Design the plate that carries a wearer's harness on the back of a powered exoskeleton. It hangs on one six-axis force sensor and may touch nothing else of the frame, or the reading is false.

Measure heights from the middle of the pelvis beam, and x from the centre line. The sensor's face is centred at height 275: a 10 mm pilot and eight M5 on a 75 mm circle, the first at 22.5°. The harness's back panel lies on the front and is held by M4 screws at (±84, 66), (±36, 204), (0, 430) and (0, 480). A sensor lead must be tied at x = −105, height 450.

The beam reaches up to height 16. Two rails stand 12.6 mm behind the plate. In the design case the belt pushes 1190 N rearward at height 135, while the shoulders pull about 670 N forward near 460. The wearer carries its mass. Two a year.

All load runs between the sensor and six screws, so metal is kept on those lines. A spoke rises to the shoulder screws, 92 mm wide near the sensor and 28 mm at the top. Two more run down to the belt's corners, narrowing from 46 to 30 mm. A 10 mm rim ties their ends together and gives the lead its strip. Five windows bring the plate from about 1.8 kg to 0.9 kg.

It must not bend 12.6 mm back onto the rails. I use 6.35 mm 7075-T6 for its strength. The estimate is about 9 mm of deflection and 250 MPa with both loads on, still to be tested.

The plate is flat, 220 × 470 mm, so it is laser-cut in one go, with 8 mm radii in the window corners. The M4 threads are drilled and tapped in a jig. Its lower edge is at height 30, 14 mm clear of the beam.

The part in build123d (millimetres):

```python
"""Harness plate."""

import math
from build123d import *

CLEAR = {3: 3.4, 4: 4.5, 5: 5.5, 6: 6.6}


def ring_of(pcd, count, start=0):
    """Evenly spaced points on a bolt circle."""
    angles = [math.radians(start + 360 * k / count) for k in range(count)]
    return [(pcd / 2 * math.cos(a), pcd / 2 * math.sin(a)) for a in angles]


def grid_of(xs, ys):
    return [(x, y) for y in ys for x in xs]


def both(value):
    return -value, value


BACK_SENSOR_AT = 275
SENSOR_PILOT_D = 10
BACK_SENSOR_SCREWS = ring_of(75, 8, 22.5)
PLATE_HALF = 110
PLATE_R = 25
WINDOW_R = 8
HARNESS_SPAN = (30, 500)
HARNESS_T = 6.35
FRAME_STRIP = 10
WINDOW_X = PLATE_HALF - FRAME_STRIP
HARNESS_WINDOWS = [[(14, 490), (WINDOW_X, 490), (WINDOW_X, 281), (54, 281), (46, 325)], [(54, 269), (WINDOW_X, 269), (WINDOW_X, 66), (58, 205)], [(-78, 40), (78, 40), (10, 200), (-10, 200)]]
PANEL_SCREWS = [*grid_of(both(84), [66]), *grid_of(both(36), [204]), *grid_of([0], (430, 480))]
DOWN = (Align.CENTER, Align.CENTER, Align.MAX)


def at(points, z=0, frame=Location()):
    """A place at each point of a pattern, at height z in that frame."""
    return [frame * Pos(x, y, z) for x, y in points]


def drilled(places, d, depth):
    with Locations(*places):
        Cylinder(d / 2, depth, align=DOWN, mode=Mode.SUBTRACT)


def rounded(corners, plane=Plane.XY):
    """An outline from corners (x, y, radius)."""
    with BuildSketch(plane) as outline:
        with BuildLine():
            Polyline(*[(x, y) for x, y, _ in corners], close=True)
        make_face()
        for x, y, radius in (corner for corner in corners if corner[2]):
            fillet(outline.vertices().sort_by_distance((x, y))[0], radius)
    return outline.sketch


def sensor_plate(span):
    """A plate of the backpack, with the holes for the back sensor."""
    with BuildSketch() as plate:
        with Locations((0, sum(span) / 2)):
            RectangleRounded(2 * PLATE_HALF, span[1] - span[0], PLATE_R)
        with Locations((0, BACK_SENSOR_AT)):
            Circle(SENSOR_PILOT_D / 2, mode=Mode.SUBTRACT)
            with Locations(*BACK_SENSOR_SCREWS):
                Circle(CLEAR[5] / 2, mode=Mode.SUBTRACT)
    return plate.sketch


with BuildPart() as plate:
    with BuildSketch():
        add(sensor_plate(HARNESS_SPAN))
        for window in HARNESS_WINDOWS:
            for side in both(1):
                add(rounded([(side * x, y, WINDOW_R) for x, y in window[::side]]), mode=Mode.SUBTRACT)
    extrude(amount=HARNESS_T)
    drilled(at(PANEL_SCREWS, HARNESS_T), 4, HARNESS_T)

result = plate.part
```
